Eight of these a year form the first links of a humanoid robot's fingers, between the palm and the middle link. From the knuckle's axis, where a 3 mm pin crosses a 6.5 mm slot in the palm, the next joint lies 30 mm along the finger, with a 3 mm pin through the middle link's 6 mm tongue; a 2 mm pin for a coupling bar sits 2.2 mm toward the back and 6.1 mm beyond that joint. A tendon pulls up to 83 N along a line 4.5 mm to the palm side, opening springs of 5 mm diameter hook on 8 mm from the knuckle's axis and 8 mm behind the finger at 5 mm along it, and both joints close by 90°.

The link is a tongue at one end and a fork at the other. The tongue is 6 mm wide for the palm's slot; the body is 12 mm wide with a 6.5 mm slot for the next link, which leaves cheeks of 2.75 mm. Cheeks that thin, with pins working in them, want metal, so I mill the link from 7075: the side view from both sides, then the fork from front and back.

At its waist the finger is 6 mm deep. The tendon's moment there is 83 × 4.5 = 374 N mm, and over 2 × 2.75 × 6² / 6 = 33 mm³ that is 11 MPa.

The knuckle hole is 3.2 mm, so the link runs free on its pin. The hole in the fork is 3.1, for a pin that is glued in. Two blades, 2.5 mm wide, stand on the back with 1.5 mm holes for the spring hooks, and a 1.5 mm hole guides the tendon through the bridge above the slot.

The model, in CadQuery:

```python
"""Finger segment."""

import math
import cadquery as cq

CURL = 45


def turned(point, degrees):
    a = math.radians(degrees)
    return point[0] * math.cos(a) - point[1] * math.sin(a), point[0] * math.sin(a) + point[1] * math.cos(a)


def outline(corners):
    """A closed wire through corners (x, z) or (x, z, radius)."""
    points = [cq.Vector(c[0], c[1]) for c in corners]
    profile, end = cq.Workplane("XZ"), None
    for k, here in enumerate(points):
        radius = corners[k][2] if len(corners[k]) > 2 else 0
        back = (points[k - 1] - here).normalized()
        on = (points[(k + 1) % len(points)] - here).normalized()
        half = back.getAngle(on) / 2
        start = here + back * (radius / math.tan(half))
        if end is None:
            profile = profile.moveTo(start.x, start.y)
        elif (start - end).Length > 1e-6:
            profile = profile.lineTo(start.x, start.y)
        end = here + on * (radius / math.tan(half))
        if radius:
            middle = here + (back + on).normalized() * (radius * (1 / math.sin(half) - 1))
            profile = profile.threePointArc((middle.x, middle.y), (end.x, end.y))
    return profile.close()


FAR = 400


def lengthwise(half):
    """The corners of an outline that is symmetric about y = 0, from those of its +y half."""
    return [*half, *((c[0], -c[1], *c[2:]) for c in reversed(half))]


SEGMENT = 30
DIGIT_WIDE, DIGIT_HALF, TONGUE, SLOT, HUB, BLADE, KNUCKLE_WIDE = 12, 4.5, 6, 6.5, 3.6, 2.5, 16
HORN = 8
HORN_THICK = 3.5
SPRING_REACH = 23
TENDON_X = -4.5
DIGIT_PIN = 3
BAR_FROM = turned((0, -6.5), 20)
BAR_EYE = 2.5
BAR_PIN = (2, 4)
PALM_THICK = 6.5


def across(corners, wide):
    """A digit's side view, extruded both ways."""
    return outline(corners).extrude(wide / 2, both=True)


def pin_hole(d, x=0, z=0):
    return cq.Workplane("XZ").center(x, z).circle(d / 2).extrude(KNUCKLE_WIDE / 2, both=True)


def spring_horn():
    """The blade on a link's hub, drilled for the spring's hook."""
    half = [(1.2, HUB - 0.25), (4.4, HORN_THICK / 2), (HORN + 2.5, HORN_THICK / 2, 1)]
    return across(lengthwise(half), BLADE).cut(pin_hole(1.5, HORN)).rotate((0, 0, 0), (0, 1, 0), -CURL)


def bar_lug(pin):
    """The side view of the lug that carries a bar's pin."""
    reach, angle = math.hypot(*pin) + BAR_EYE, math.degrees(math.atan2(pin[1], pin[0]))
    return [(*turned(c[:2], angle), *c[2:]) for c in lengthwise([(0, DIGIT_HALF - 0.1), (reach, BAR_EYE - 0.3, BAR_EYE - 0.4)])]


top, bridge, seat_z, waist = -PALM_THICK - 0.8, -11.5, SPRING_REACH - SEGMENT, 3

hub = across([(-HUB, HUB, HUB), (HUB, HUB, HUB), (HUB, top), (-HUB, top)], TONGUE)
body = across(
    [
        (TENDON_X - 1.8, top, 0.5),
        (HUB, top),
        (waist, 8 - SEGMENT, 10),
        (DIGIT_HALF, 2 - SEGMENT, 4),
        (DIGIT_HALF, -SEGMENT - DIGIT_HALF, DIGIT_HALF),
        (-DIGIT_HALF, -SEGMENT - DIGIT_HALF, DIGIT_HALF),
        (-DIGIT_HALF, 2 - SEGMENT, 4),
        (-waist, 8 - SEGMENT, 10),
        (-waist, bridge - 4, 4),
        (TENDON_X - 1.8, bridge, 1),
    ],
    DIGIT_WIDE,
)
lug = across(bar_lug(BAR_FROM), DIGIT_WIDE).translate((0, 0, -SEGMENT))
slot = (
    cq.Workplane("XY", origin=(0, 0, bridge - FAR))
    .box(FAR, SLOT, FAR, centered=(True, True, False))
    .edges("|X and >Z")
    .fillet(1.6)
)
spring_seat = across(
    [
        (3, seat_z - 2),
        (HUB + 0.4, seat_z, 1),
        (HORN + 2.5, seat_z),
        (HORN + 2.5, seat_z + HORN_THICK, 1),
        (HUB + 1, seat_z + HORN_THICK, 1),
        (3, seat_z + 6),
    ],
    BLADE,
)
tendon_hole = cq.Workplane("XY", origin=(TENDON_X, 0, bridge - 5)).circle(1.5 / 2).extrude(top - bridge + 5)

result = (
    hub.union(body)
    .union(lug)
    .cut(slot)
    .union(spring_horn())
    .union(spring_seat)
    .cut(pin_hole(DIGIT_PIN + 0.2))
    .cut(pin_hole(DIGIT_PIN + 0.1, 0, -SEGMENT))
    .cut(pin_hole(BAR_PIN[0] + 0.1, BAR_FROM[0], BAR_FROM[1] - SEGMENT))
    .cut(pin_hole(1.5, HORN, seat_z + HORN_THICK / 2))
    .cut(tendon_hole)
)
```
